A solar cell sits in the abdomen of a toy ant, and this part covers it: light must get in, fingers must not. Children hold the toy here.

Take x from the tail's tip and z = 0 on the rim of the bowl below. The bowl is egg-shaped in plan, 29.6 mm long and 23 wide at x = 19. A lip 0.6 wide and 0.5 high stands on it, 1.1 in from the outline. Two pins rise from the bowl on the centre line: 1.3 dia to z = 2 at x = 3.4, and 1.6 dia to z = 4 at x = 26.5.

A tray from x = 4.5 to 25.4 has its rim at z = 0.4 and must not lift out. The panel on it covers x = 7.4 to 24.6 and reaches z = 1.3. At the front, a round collar of 2.6 radius leaves the bowl along the centre line. Round it the bowl has a flare, 4.3 in radius at x = 29 and 3.5 at its end, x = 30.2, which this part must match above the rim. The packing allows 15 mm above the rim. Yearly need: 200,000.

Clear and tough together point to polycarbonate; acrylic is as clear but cracks more easily in a child's hand. The part is injection moulded in a polished tool and gated at the widest place of the rim, away from the cell.

It is half an egg, 11.5 mm high with a 1.7 mm wall. A round post at the tail and a block at the front take the two pins in sockets 0.2 mm larger, for cement. Both end at z = 0.55 and overlap the ends of the tray, so they keep it down with 0.15 mm of play. They start outside the panel's area and hardly shade it from above.

A step inside the rim takes the bowl's lip with 0.15 mm to spare and locates the dome. Its corner has a 0.25 mm radius, because polycarbonate cracks from sharp notches. The front flares into an arch of 2.75 mm radius, which clears the collar by 0.15 mm.

The model, in CadQuery:

```python
"""Dome."""

import cadquery as cq

DRAFT = 1.0
PLAY = 0.15  # on each side of a trapped piece; mouldings scatter by 0.1
PIN_ROOM = 0.6  # for cement over a pin
GLUE_GAP = 0.2  # on the diameter of cemented seats
LEAD_IN, CORNER_R, ROOT_R = 0.3, 0.5, 0.35
EGG = [(0, 0.6), (1, 2.4), (3, 5.0), (6, 7.7), (10, 9.9), (14, 11.1), (19, 11.5), (22.8, 11.0), (25.7, 9.6), (27.9, 7.0), (29.2, 4.1), (29.6, 2.0)]
EGG_R = max(r for _, r in EGG)
EGG_WALL = 1.7
LIP_WIDTH, LIP_HEIGHT, REBATE_R = 0.6, 0.5, 0.25  # locates the dome
POST_X, POST_D, POST_PIN_D, POST_PIN_H = 3.4, 3.4, 1.3, 2.0
BLOCK_X, BLOCK_WIDTH, BLOCK_PIN_X, BLOCK_PIN_D, BLOCK_PIN_H = 24.8, 4.6, 26.5, 1.6, 4.0
COLLAR_X, COLLAR_R = 28.6, 2.6
WAIST = [(30.9, COLLAR_R), (31.5, 3.35), (32.6, 3.8), (33.6, 3.3), (34.2, 2.4), (35.1, 2.05), (36.1, 2.35), (37.1, 2.55), (38.3, 2.25), (39.6, 1.9), (41, 1.85)]
HOOD = [(29.0, 4.3), (30.2, 3.5)]  # (x, radius): dome and bowl flare out round the collar
TRAY_RIM = 0.4


def inset(curve, by, count):
    """Points along a curve that runs clockwise in the XY plane, moved inward."""
    return [curve.positionAt(k / count) + curve.tangentAt(k / count).cross(cq.Vector(0, 0, 1)) * by for k in range(count + 1)]


def egg_points(under):
    """The abdomen's profile, so far under its skin."""
    if not under:
        return [cq.Vector(*p) for p in EGG]
    return [p for p in inset(cq.Edge.makeSpline(egg_points(0)), under, 24) if p.y > 0.4]


def egg_plan(under):
    """The abdomen's outline on the seam."""
    left = [(p.x, p.y) for p in egg_points(under)]
    right = [(x, -y) for x, y in left[::-1]]
    return cq.Workplane("XY").spline(left).lineTo(*right[0]).spline(right[1:], includeCurrent=True).close()


def egg(under=0.0, turn=180):
    """The abdomen above the seam, through so many degrees."""
    points = [(p.x, p.y) for p in egg_points(under)]
    return (
        cq.Workplane("XY")
        .spline(points)
        .lineTo(points[-1][0], 0)
        .lineTo(points[0][0], 0)
        .close()
        .revolve(turn, (0, 0, 0), (1, 0, 0))
        .rotate((0, 0, 0), (1, 0, 0), 90 - turn / 2)
    )


def socket(x, d, z0, z1):
    """The blind hole that takes a pin, with a countersunk mouth."""
    r = (d + GLUE_GAP) / 2
    return (
        cq.Workplane("XZ")
        .polyline([(0, z0), (r + LEAD_IN / 2, z0), (r, z0 + LEAD_IN), (r, z1 + LEAD_IN), (0, z1 + LEAD_IN)])
        .close()
        .revolve(360, (0, 0, 0), (0, 1, 0))
        .translate((x, 0, 0))
    )


def hood():
    """Half of the flare between the abdomen and the waist's collar."""
    return (
        cq.Workplane("XY")
        .polyline(HOOD + [(x, COLLAR_R / 2) for x, _ in HOOD[::-1]])
        .close()
        .revolve(180, (0, 0, 0), (1, 0, 0))
    )


def collar_arch():
    """The dome's arch over the waist's collar."""
    plane = cq.Plane(origin=(COLLAR_X - PLAY, 0, 0), xDir=(0, 0, -1), normal=(1, 0, 0))
    return cq.Workplane(plane).circle(COLLAR_R + PLAY).extrude(3)


def rebate():
    """The step in the dome's rim that takes the bowl's lip; its corner is round, since polycarbonate cracks from notches."""
    return (
        egg_plan(EGG_WALL - LIP_WIDTH - PLAY)
        .extrude(LIP_HEIGHT + PLAY)
        .faces(">Z")
        .edges()
        .fillet(REBATE_R)
        .cut(egg_plan(EGG_WALL + 2 * PLAY).extrude(LIP_HEIGHT + PLAY))
    )


def dome_seats(z):
    """The round post at the tail and the block at the waist, from their face at z into the shell."""
    length = WAIST[0][0] - BLOCK_X
    post = cq.Workplane("XY", origin=(POST_X, 0, z)).circle(POST_D / 2).extrude(EGG_R, taper=-DRAFT)
    block = (
        cq.Workplane("XY", origin=(BLOCK_X + length / 2, 0, z))
        .placeSketch(cq.Sketch().rect(length, BLOCK_WIDTH).vertices().fillet(CORNER_R))
        .extrude(EGG_R, taper=-DRAFT)
    )
    return post.union(block).intersect(egg(EGG_WALL / 2, 360))


def make_dome():
    """The clear upper half of the abdomen."""
    seat = TRAY_RIM + PLAY
    dome = egg().union(hood()).cut(egg(EGG_WALL, 360)).union(dome_seats(seat))
    # the roots of the seats, on the inner skin
    inner_skin = dome.faces("%REVOLUTION").sort(lambda face: face.Area())[0]
    dome = inner_skin.edges().filter(lambda edge: edge.Center().z > seat + PLAY).fillet(ROOT_R)
    return (
        dome.cut(rebate())
        .cut(collar_arch())
        .cut(socket(POST_X, POST_PIN_D, seat, POST_PIN_H))
        .cut(socket(BLOCK_PIN_X, BLOCK_PIN_D, seat, BLOCK_PIN_H + PIN_ROOM))
    )


result = make_dome()
```
